- After a cable's plug has gone through a slot in the back of a robot's camera head, this piece shuts what the cable does not need.
- Datum: the head's centre line and a level 76 mm below the head's lower edge; x across, z up, on a flat back.
- Slot: x ±4.25, z 148 to 194. The cable, 4 mm thick, stays at the bottom.
- One pilot hole for a 2.9 mm tapping screw at (−8, 168.5), head 5.5 mm across.
- Air vents beside the slot must stay open: x 7 to 28.5 on both sides, z 161.5 to 164.5 and 178 to 181.
- No load beyond a finger's push; dusty air.
- Ten a year.

A strip 10.5 mm wide and 38 mm long covers the slot from z 158 up to 2 mm past its top. It overlaps each side by 1 mm and stops 1.75 mm short of the vents. Below it a gap of 10 mm stays open for the 4 mm cable.

The strip is only 1.2 mm thick, so a round-topped rib, 5.5 mm wide and high, runs its whole length and keeps it from bowing under a finger.

The single screw sits in an ear, 7 mm across and 2 mm thick, at z 165 to 172, between the two vents on that side. Its head clears the rib by 2.5 mm.

It is printed flat and solid in PETG with the rib upward, so the face against the head comes off the bed flat.

The part in CadQuery (millimetres):

```python
"""Slot cover. Its x and y are the head's x and z; it lies on the head's back."""

import cadquery as cq

M3_HOLE = 3.4
COVER_SPAN, COVER_W, COVER_T, COVER_RIB, COVER_SCREW, COVER_EAR = (158, 196), 10.5, 1.2, 5.5, (-8, 168.5), (7, 2)  # shuts the slot above its cable

low, high = COVER_SPAN
plate = (
    cq.Workplane("XY", origin=(0, (low + high) / 2, 0))
    .box(COVER_W, high - low, COVER_T, centered=(True, True, False))
    .edges("|Z")
    .fillet(1)
)
rib = (
    cq.Workplane("XZ", origin=(0, high, 0))
    .moveTo(-COVER_RIB / 2, 0)
    .lineTo(-COVER_RIB / 2, COVER_RIB / 2)
    .threePointArc((0, COVER_RIB), (COVER_RIB / 2, COVER_RIB / 2))
    .lineTo(COVER_RIB / 2, 0)
    .close()
    .extrude(high - low)
)
ear = (
    cq.Workplane("XY")
    .center(*COVER_SCREW)
    .circle(COVER_EAR[0] / 2)
    .circle(M3_HOLE / 2)
    .extrude(COVER_EAR[1])
)

result = plate.union(rib).union(ear)
```
